Ten of these a year: a short post on a sliding rail, holding up the round bar that an air cylinder hangs from.

Datum is the rail's top face. The rail is a 75 mm square tube with 2.5 mm walls, with a 29 mm hole straight down through both its top and bottom walls. The bar is 30 mm in diameter, lies along the rail, and has its axis 105 mm above datum. The cylinder's pin is on the bar's end, 164 mm ahead of the post's axis.

Normally the bar bears only the weight of a leg. If that leg jams, the cylinder pulls down with its full 3,000 N. The post must survive this without bending. Nothing may project below the rail, which runs on rollers.

A jammed leg loads the post mostly in bending: 3,000 N × 164 mm = 492 N·m. Thin rail walls can't take that as a moment on the top face alone.

So the post has a spigot that stands in both walls, and these carry it as a pair of sideways forces. The spigot is 28.8 mm in diameter and 75 mm long, ending flush with the rail's underside. At the top wall it sees 492,000 / 2,345 = 210 MPa, under the 345 MPa at which S355 yields in this thickness.

Above the rail the post is 30 mm square bar, which sees 492,000 / 4,500 = 109 MPa. The bar is sawn, its spigot turned and its top milled.

The top is coped 3 mm deep to the round bar's radius. That gives a seat 18 mm wide, which centres the bar while it is welded. The shoulder at the spigot sets the bar's height.

The model, in OpenSCAD:

```openscad
// Post. The origin is on the axis of the round bar (the boom), which lies in its top, 105 above the rail's top face.

$fn = 96;
eps = 0.01;

POLE_Z = 70;
RAIL = [75, 75, 2.5, 5];
RAIL_Z = POLE_Z + 772.5;
RAIL_TOP = RAIL_Z + RAIL[1] / 2;
SWING_Z = POLE_Z + 915;
BOOM_D = 30;
POST = [30, 30, 3];
POST_COPE = 3;
POST_SEAT = 29;
POST_PLAY = 0.2;  // its spigot stands in both walls of the rail

POST_ZS = [RAIL_TOP - SWING_Z, POST_COPE - BOOM_D / 2];

module rounded_rectangle(x, y, r) {
    offset(r = r)
        square([x - 2 * r, y - 2 * r], center = true);
}

module post() {
    difference() {
        union() {
            translate([0, 0, POST_ZS[0]])
                linear_extrude(height = POST_ZS[1] - POST_ZS[0])
                    rounded_rectangle(POST[0], POST[1], POST[2]);
            // spigot
            translate([0, 0, POST_ZS[0] - RAIL[1]])
                cylinder(d = POST_SEAT - POST_PLAY, h = RAIL[1] + eps);
        }
        // seat of the boom
        rotate([90, 0, 0])
            cylinder(d = BOOM_D, h = POST[1] + 2 * eps, center = true);
    }
}

post();
```
